- Houses the power electronics of a battery floor scrubber, away from splash and dust.
- Mounts on two upright posts by M6 threads at x = ±300, in two rows 335 mm apart. Heights below are from the lower row; depths are forward from the mounting plane.
- Contents: six units up to 50 mm deep and a 170 x 130 mm circuit board, in a field 572 wide and from 56 to 310 high. They weigh about 6 kg and must be serviced from the front.
- Cables: split entry frames at top and bottom, each for a 596 x 30 mm opening centred 33.5 deep.
- Cooling: a filter fan and an outlet filter, one in each side, for 70 mm openings at height 180, depth 60, with M4 screws 96 mm apart.
- Two M5 cable clamps hang from the bottom at x = ±203, depth 103.5.
- Room: 690 wide, 150 deep, from -60 to 420 high.
- Yearly need: 300.

Everything bolts to one back wall and is reached from the front, which makes the box a tray with a separate lid. It is laser-cut and folded from 3 mm 5052 aluminium, which bends without cracking and carries heat away from the units' backs.

The tray is 644 x 425 mm. That leaves 24 mm beside each end of the 596 mm cable openings, and over 100 mm below the units for cables to turn. Walls 132.5 mm deep give the plugs room in front of the 50 mm units.

The four walls meet in closed corners, filled with sealant. Units, filters and lid screw into press nuts, since 3 mm of aluminium gives M4 threads little length. Standoffs carry the board.

The cable clamps' 5.5 mm holes are cut through the top wall as well. Those two must be plugged to keep dust out.

The part in CadQuery (millimetres):

```python
"""Electronics box. Its walls meet in closed corners, which are filled with sealant.
Drawn with its back on z = 0 and its depth along z; heights run along y, and the lower row of mounting screws lies at y = 720."""

import cadquery as cq
import math

BRUSH_X = 203
TUBE = 30
FRAME_X = 300
FRAME_YS = (-275, 110)
RIVET_HEAD = 1.5
PRESS_NUTS = {4: (5.5, 7, 3.2), 5: (6.5, 8, 4)}  # hole, across flats, height
BOX_X = 322
BOX_ZS = (670, 1095)
BOX_DEPTH = 135
BOX_T = 3
LANE_Y = -325  # the cables leave the box in this plane
UNITS = {"computer": (-192, 985, 160, 90), "power": (0, 985, 160, 90), "converter": (0, 902, 110, 52), "traction": (0, 818, 206, 84),
         "left brush": (-BRUSH_X, 818, 60, 84), "right brush": (BRUSH_X, 818, 60, 84)}  # x, z, width and height in the box
EAR = 7
STANDOFF_HOLE = 4.2
BOX_VENT = (900, 60)
BOX_VENT_D = 70
BOX_VENT_SCREWS = 96
BOARD_AT = (200, 965)
BOARD_HOLES = (160, 120)
HANGER_Y = -395
FAR = 2000
SIDES = (-1, 1)


def holes(d, points, plane="XY"):
    """Rods that cut right through the box, both ways from the plane."""
    return cq.Workplane(plane).pushPoints(points).circle(d / 2).extrude(FAR, both=True)


def flange(origin, out, length):
    """A bend and the wall that goes on from it, centred on the origin; the inside radius is 1.5 thicknesses."""
    plane = cq.Plane(origin, out, cq.Vector(*out).cross(cq.Vector(0, 0, 1)))
    inside, k = bend - BOX_T, math.sqrt(0.5)
    bent = (
        cq.Workplane(plane)
        .threePointArc((bend * k, bend * (1 - k)), (bend, bend))
        .lineTo(bend, BOX_RIM)
        .lineTo(inside, BOX_RIM)
        .lineTo(inside, bend)
        .threePointArc((inside * k, bend - inside * k), (0, BOX_T))
        .close()
        .extrude(length / 2 - relief, both=True)
    )
    wall = (
        cq.Workplane(plane)
        .moveTo(bend - BOX_T / 2, (bend + 1 + BOX_RIM) / 2)
        .rect(BOX_T, BOX_RIM - bend - 1)
        .extrude(length / 2 + bend - shy, both=True)
    )
    return bent.union(wall)


BOX_SCREWS = [(s * FRAME_X, z) for s in SIDES for z in (BOX_ZS[0] + 50, BOX_ZS[1] - 40)]
BOX_FACE = FRAME_YS[0] - TUBE / 2 - RIVET_HEAD
UNIT_SCREWS = [(x + s * (w / 2 + EAR), z) for x, z, w, h in UNITS.values() for s in SIDES]
BOARD_MOUNTS = [(k * BOARD_HOLES[0] / 2, s * BOARD_HOLES[1] / 2) for k in (-1, 0, 1) for s in SIDES]
BOARD_SCREWS = [(BOARD_AT[0] + x, BOARD_AT[1] + y) for x, y in BOARD_MOUNTS]
LID_SCREW_ZS, LID_SCREW_DEPTH = (BOX_ZS[0] + 60, BOX_ZS[1] - 60), BOX_DEPTH - 16
LANE_DEPTH = BOX_FACE - LANE_Y
ENTRY_SLOT = (596, 30)
BOX_RIM = BOX_DEPTH - 2.5  # the lid squeezes its gasket by 1.5
VENT_SCREW_ZS = [BOX_VENT[0] + s * BOX_VENT_SCREWS / 2 for s in SIDES]

bend = 2.5 * BOX_T
relief = 2
shy = BOX_T + 0.2
x, z0, z1 = BOX_X - bend, BOX_ZS[0] + bend, BOX_ZS[1] - bend
middle = (z0 + z1) / 2

box = cq.Workplane("XY").moveTo(0, middle).rect(2 * x, z1 - z0).extrude(BOX_T)
for s in SIDES:
    box = box.union(flange((s * x, middle, 0), (s, 0, 0), z1 - z0))
for s, z in zip(SIDES, (z0, z1)):
    box = box.union(flange((0, z, 0), (0, s, 0), 2 * x))

# back
box = (
    box.cut(holes(6.6, BOX_SCREWS))
    .cut(holes(PRESS_NUTS[4][0], UNIT_SCREWS))
    .cut(holes(STANDOFF_HOLE, BOARD_SCREWS))
)

# left and right walls
side_screws = [(z, BOX_VENT[1]) for z in VENT_SCREW_ZS] + [(z, LID_SCREW_DEPTH) for z in LID_SCREW_ZS]
box = box.cut(holes(BOX_VENT_D, [BOX_VENT], "YZ")).cut(holes(PRESS_NUTS[4][0], side_screws, "YZ"))

# lower and upper walls
entry = cq.Workplane("XZ").moveTo(0, LANE_DEPTH).rect(*ENTRY_SLOT).extrude(-FAR).edges("|Y").fillet(5)
box = box.cut(entry).cut(holes(5.5, [(s * BRUSH_X, BOX_FACE - HANGER_Y) for s in SIDES], "XZ"))

result = box
```
